- A toothed rack slides along inside a cylinder, and its teeth push it toward the wall. This part sits on the rack's back and slides on the wall.
- Datum: the rack's flat back, 34 mm from the bore axis. The bore's radius is 37.5 mm.
- The back is 28 mm wide. It has two pockets side by side across the rack, centres 14.5 mm apart: each 16 mm along the bore by 10 mm, corners R2, straight-walled for 2.5 mm.
- Room along the bore: 11.5 mm either way from the pockets' middle. The back itself ends 10 mm from it on one side.
- Load: 3.1 kN at worst, strokes of 23.6 mm, greased.
- -20 to 80 °C. Replaceable without special tools.
- Needed: 20,000 a year.

The pockets can hold the pad by themselves, so there are no screws to work loose in the bore. Two plugs, 0.08 mm larger than the pockets, are pressed in. They are hollow with walls of about 1.2 mm, which lets them give a little and keeps the moulding free of thick lumps. Their tips are chamfered to start easily.

Acetal slides well on the greased wall. The pad is 22 mm along the bore and 26 across, so 3.1 kN spreads to 3,100 / (22 × 26) = 5.4 MPa over its face. Behind it there is less to lean on: the pockets give no support, and 1 mm of the pad stands out past the rack's end. That leaves 21 × 26 - 2 × 16 × 10 = 226 mm², at 3,100 / 226 = 13.7 MPa. Acetal yields at about 60 MPa, and at about half that at 80 °C, so it holds.

Its face is part of a cylinder of radius 37.4, leaving 0.1 mm to the wall. That makes it 3.4 mm thick in the middle and about 1 mm at the sides. The edges have 2 degrees of draft, and the mould parts at the flat back.

CAD program (FreeCAD, mm):

```python
"""Guide pad. Lies on the rack's back and slides on the bore; two hollow plugs are pressed into the back's two pockets.

The origin is on the bore's axis, level with the pockets' middle. x points to the wall and y along the bore; the rack's back is at x = 34.
"""

import math

import FreeCAD as App
import Part
from FreeCAD import Vector

BORE = 75
BAND_PLAY = 0.2
RACK_BACK = 34
RACK_RIB = 4.5
POCKET = (16, 10)
POCKET_MOUTH = 2.5
GUIDE, GUIDE_PLUG, GUIDE_GRIP = (22, 26), 1.2, 0.08


def rounded_rectangle(width, height, radius, x, z=0):
    """Wire across the x axis, width along y and height along z, centred on (x, 0, z)."""
    w, h = width / 2, height / 2
    a, b = w - radius, h - radius
    d = radius * math.sqrt(0.5)

    def line(*points):
        return Part.LineSegment(*[Vector(x, y, z + v) for y, v in points]).toShape()

    def arc(*points):
        return Part.Arc(*[Vector(x, y, z + v) for y, v in points]).toShape()

    return Part.Wire([
        line((-a, -h), (a, -h)),
        arc((a, -h), (a + d, -b - d), (w, -b)),
        line((w, -b), (w, b)),
        arc((w, b), (a + d, b + d), (a, h)),
        line((a, h), (-a, h)),
        arc((-a, h), (-a - d, b + d), (-w, b)),
        line((-w, b), (-w, -b)),
        arc((-w, -b), (-a - d, -b - d), (-a, -h)),
    ])


# Pad with 2 degrees of draft, rounded to the bore
draft = (BORE / 2 - RACK_BACK) * math.tan(math.radians(2))
pad = Part.makeLoft([
    rounded_rectangle(*GUIDE, 2, RACK_BACK),
    rounded_rectangle(GUIDE[0] - 2 * draft, GUIDE[1] - 2 * draft, 2 - draft, BORE / 2),
], True, True)
pad = pad.common(Part.makeCylinder((BORE - BAND_PLAY) / 2, BORE, Vector(0, -BORE / 2, 0), Vector(0, 1, 0)))

# Hollow plugs, chamfered around the tip
tip = RACK_BACK - POCKET_MOUTH
plugs = []
for side in (-1, 1):
    z = side * (POCKET[1] + RACK_RIB) / 2
    outer = rounded_rectangle(POCKET[0] + GUIDE_GRIP, POCKET[1] + GUIDE_GRIP, 2 + GUIDE_GRIP / 2, RACK_BACK, z)
    inner = rounded_rectangle(POCKET[0] - 2 * GUIDE_PLUG, POCKET[1] - 2 * GUIDE_PLUG, 1, RACK_BACK, z)
    plug = Part.Face(outer).extrude(Vector(-POCKET_MOUTH, 0, 0))
    plug = plug.makeChamfer(0.4, [e for e in plug.Edges if abs(e.CenterOfMass.x - tip) < 0.001])
    plugs.append(plug.cut(Part.Face(inner).extrude(Vector(-POCKET_MOUTH, 0, 0))))

result = pad.multiFuse(plugs).removeSplitter()
Part.show(result)
```
